This is the housing at the end of a palletizer's forearm, round the wrist's reducer. Measured up from its lower end: a steel ring, 205.8 mm across and 20 mm thick, is welded in with its top at 52 mm and holds the reducer, whose case is 190 mm across and enters from below; a 219 mm lid closes the top at 119 mm, and the forearm's two side plates, 120 mm apart over their outsides, are welded on from 84 mm upward. The housing carries 1.2 kN of gripper and bag and 460 N m of peak wrist torque, must hold grease, and is made 60 times a year.

Lid, ring and side plates are all welded on, and the outline is round, so a piece of S235 tube does the job with one saw cut at each end.

Tube of 219 × 8 mm matches the lid and is 203 mm inside. It is cut 119 mm long.

One bore from the lower end, 206 mm across and 52 mm deep, takes the ring with 0.1 mm of room all round and clears the reducer's case by 8 mm. It ends in a 1.5 mm shoulder, so the ring finds its height without a jig. The bored wall is still 6.5 mm thick. The wrist's torque puts only 460,000 / (2π × 106² × 6.5) = 1 MPa of shear into it, so the thickness serves the welds, not strength.

CAD program (OpenSCAD, mm):

```openscad
// Wrist drum.

$fn = 360;
eps = 0.01;

// RV-40E
drum = 219;
wall = 8;
face_z = 1608;
drum_z = 1616;
lid_z = 1735;

// Reducer
seat_z = 42;
seat = 20;
faced = 2;
register = 3;

// Diameter and depth of the bore that locates the seat in its drum.
d = drum - 2 * wall + register;
depth = face_z + seat_z - faced + seat - drum_z;

module tube(d, inside, length) {
    difference() {
        cylinder(d = d, h = length);
        translate([0, 0, -eps])
            cylinder(d = inside, h = length + 2 * eps);
    }
}

difference() {
    tube(drum, drum - 2 * wall, lid_z - drum_z);
    translate([0, 0, -eps])
        cylinder(d = d, h = depth + eps);
}
```
